- Carries one motor of a quadcopter: 15 N upward, 108 mm from the frame's centre. The motor is 28 mm across, with four M3 screws on a 16 mm circle and a 6 mm shaft hole.
- Datum: frame centre, x outward along the arm, y across.
- The inner end is gripped between two flat plates 5 mm apart, which reach out to x 46.5. An M3 screw passes through at x 39.5, y 0.
- An M3 screw at (21.5, -1.5) stays in place when the arm is changed; it is only slackened. The arm must then pull straight outward. An M2 screw may stand at (14.1, -1.0).
- A 6 mm spacer stands at the centre. The neighbouring arms begin at lines from the centre at +41° and -49°.
- One shape must serve all four corners, turned over at two of them.
- In an end-on crash the arm should touch before the motor.
- 4,000 a year.

The screw that stays in place decides the root. It is a fork, open inward, with a 3.2 mm slot set 1.5 mm off centre. The slot ends 0.1 mm beyond the M3 screw, which brings the arm's own hole into line, and it also passes the M2 screw. The prongs are mitred 0.1 mm short of the parting lines, and the innermost corner is rounded 1.6 mm to clear the spacer.

The arm is routed from 5 mm carbon-epoxy sheet to fill the gap between the plates. It is 13.8 mm wide at the screw, where the hole weakens it: 15 x 68.5 N mm on a net 10.7 x 5 mm gives 23 MPa. The shank narrows to 9.4 mm. The motor pad is 18 mm wide.

A pierced nose reaches about 21 mm past the motor axis, against the motor's 14 mm radius.

Stiffness decides the material. Phenolic laminate is too soft for this arm: the motor would rise about 1.5 mm at full thrust, and with some 40 g of motor and propeller the arm would swing at about 80 Hz, where the flight controller is at work. With carbon-epoxy, at about 50 GPa against 7, the rise is about 0.2 mm and the swing about 210 Hz. The sheet is that stiff only along its fibres, so every arm is cut with its length along them. Vibration and crash tests must come before flight.

CAD program (CadQuery, mm):

```python
"""Arm."""

import math
import cadquery as cq

WHEELBASE = 216
ARM_ANGLE = 49  # off the centre line: a wide X
MOTOR_CIRCLE, MOTOR_BORE = 16, 6  # 22xx and 23xx motors: four M3 on a 16 mm circle
STACK = 30.5
M3 = 3
M3_CLOSE = 3.1
M3_CLEAR = 3.2
ARM_T = 5  # carbon-epoxy sheet, cut with its fibres along x
EDGE = 0.5  # chamfer round the plates
LEAD_IN = 0.3  # chamfer where the clamping screw enters


def polar(length, angle, origin=(0, 0)):
    return origin[0] + length * math.cos(math.radians(angle)), origin[1] + length * math.sin(math.radians(angle))


def mirror_y(corners):
    return [(x, -y, *rest) for x, y, *rest in reversed(corners)]


def both_sides(half):
    """Half of an outline, and its mirror image across the x axis."""
    return half + mirror_y([corner for corner in half if corner[1]])


MOTOR_R = WHEELBASE / 2
ARM_SCREW_R = 39.5
ROOT_HALF, SHANK_HALF, BULGE_HALF = 6, 4.7, 6.9
ARM_SIDE = [(32.5, ROOT_HALF, 5), (35.5, BULGE_HALF, 5), (42.5, BULGE_HALF, 12), (50, 5.6, 40), (74, SHANK_HALF, 300), (96.5, SHANK_HALF, 6),
            (102, 9.6, 4), (MOTOR_R, 7.3, 8), (114, 9.6, 4), (119.5, 4.6, 6), (125.5, 3.6, 5)]
ARM_TIP = (130, 0, 2)
GUARD_WINDOW = both_sides([(117.4, 0, 1.2), (119, 2.4, 1.1), (125, 1.2, 1.1)])
FORK_X, FORK_Y = polar(STACK / math.sqrt(2), 45 - ARM_ANGLE)
FORK_HALF, ROOT_GAP = M3_CLEAR / 2, 0.1
FORK_END = FORK_X + FORK_HALF


def mitre(y, angle, radius):
    """Where the line y meets the parting between two roots, which runs from the centre at that angle."""
    return y / math.tan(math.radians(angle)) + ROOT_GAP / abs(math.sin(math.radians(angle))), y, radius


ARM_ROOT = [mitre(-ROOT_HALF, -ARM_ANGLE, 1), mitre(FORK_Y - FORK_HALF, -ARM_ANGLE, 0.7),
            (FORK_END, FORK_Y - FORK_HALF, M3 / 2), (FORK_END, FORK_Y + FORK_HALF, M3 / 2),
            mitre(FORK_Y + FORK_HALF, 90 - ARM_ANGLE, 1.6), mitre(ROOT_HALF, 90 - ARM_ANGLE, 1)]
ARM_OUTLINE = [*ARM_ROOT, *ARM_SIDE, ARM_TIP, *mirror_y(ARM_SIDE)]


def rounded(corners):
    """A closed outline with each corner (x, y, radius) rounded."""
    points = [cq.Vector(x, y, 0) for x, y, _ in corners]
    arcs = []
    for i, (_, _, radius) in enumerate(corners):
        back = points[i - 1] - points[i]
        ahead = points[(i + 1) % len(points)] - points[i]
        setback = radius / math.tan(back.getAngle(ahead) / 2)
        arcs.append((points[i] + back.normalized() * setback, points[i] + ahead.normalized() * setback))

    outline = cq.Workplane("XY").moveTo(arcs[-1][1].x, arcs[-1][1].y)
    for start, end in arcs:
        outline = outline.lineTo(start.x, start.y).tangentArcPoint((end.x, end.y), relative=False)
    return outline.close()


arm = (
    rounded(ARM_OUTLINE)
    .extrude(ARM_T)
    .faces("|Z")
    .edges()
    .chamfer(EDGE)
    .cut(rounded(GUARD_WINDOW).extrude(ARM_T))
)
arm = (
    arm.faces(">Z")
    .workplane(origin=(0, 0, 0))
    .pushPoints([(ARM_SCREW_R, 0)])
    .hole(M3_CLOSE)
    .pushPoints([(MOTOR_R, 0)])
    .hole(MOTOR_BORE)
    .center(MOTOR_R, 0)
    .polarArray(MOTOR_CIRCLE / 2, 45, 360, 4)
    .hole(M3_CLOSE)
)
arm = (
    arm.edges("%CIRCLE")
    .edges(cq.selectors.BoxSelector((ARM_SCREW_R - 1, -1, -1), (ARM_SCREW_R + 1, 1, ARM_T + 1)))
    .chamfer(LEAD_IN)
)

result = arm
```
